Background: a saxophonist's little finger slides from one key to the next without lifting. Each of these keys ends in a plate that carries a roller along the edge facing its neighbour.

Requirements:
- Roller: 4.5 mm diameter, 14 mm long, 1.6 mm bore. It must spin freely, and stand proud of the plate so that the finger rides on it.
- Its pin is 1.5 mm in diameter and 22 mm long, and must stay put without glue.
- The next key's plate begins 0.8 to 2 mm beyond the edge, so nothing may project there.
- The key's arm, 2.5 to 3.5 mm wide, is soldered underneath.
- The finger presses with up to 7 N.
- Five per instrument, 3,000 a year, in sweaty hands.

The pin's length sets the plate's: 22 mm, with a 14.3 mm notch in the edge for the roller. That leaves 0.15 mm at each end of the roller and an ear of 3.85 mm on each side to hold the pin.

The plate is 3 mm thick with the pin at mid-height, so the 4.5 mm roller stands 0.75 mm proud. Its axis lies 2.25 mm in from the edge, which brings the roller just flush with it and clear of the next key. The notch leaves 0.4 mm behind the roller.

The pin holes are reamed to 1.49 mm, a 0.01 mm press fit. They are reamed in a jig, because both ears must line up.

The plate is 15 mm wide, with 8 mm radii on the far corners where the finger arrives. Its outline is flat, so it is laser cut from C260 brass; it is silver plated with its key.

The model, in OpenSCAD:

```openscad
// Roller touch. A little-finger plate; the roller lies in the notch along x = 0.

$fn = 96;

PRESS = 0.01;  // of the roller pin in its reamed holes

// little-finger plates
TOUCH_LONG = 22;
TOUCH_WIDE = 15;
TOUCH_THICK = 3;
ROLLER_D = 4.5;
ROLLER_LONG = 14;
ROLLER_PIN = 1.5;
ROLLER_AT = [ROLLER_D / 2, 0, TOUCH_THICK / 2];

FRONT_R = 8;   // corners away from the roller
BACK_R = 0.8;  // corners beside the roller

eps = 0.01;

module front_half_disc() {
    intersection() {
        circle(r = FRONT_R);
        translate([0, -FRONT_R])
            square([FRONT_R, 2 * FRONT_R]);
    }
}

module plate() {
    linear_extrude(TOUCH_THICK)
        hull()
            for (side = [-1, 1]) {
                translate([TOUCH_WIDE - FRONT_R, side * (TOUCH_LONG / 2 - FRONT_R)])
                    front_half_disc();
                translate([BACK_R, side * (TOUCH_LONG / 2 - BACK_R)])
                    circle(r = BACK_R);
            }
}

module notch() {
    translate([0, 0, -eps])
        linear_extrude(TOUCH_THICK + 2 * eps)
            square([2 * ROLLER_D + 0.8, ROLLER_LONG + 0.3], center = true);
}

module pin() {
    translate(ROLLER_AT)
        rotate([90, 0, 0])
            cylinder(d = ROLLER_PIN - PRESS, h = 2 * TOUCH_LONG, center = true);
}

module touch() {
    difference() {
        plate();
        notch();
        pin();
    }
}

touch();
```
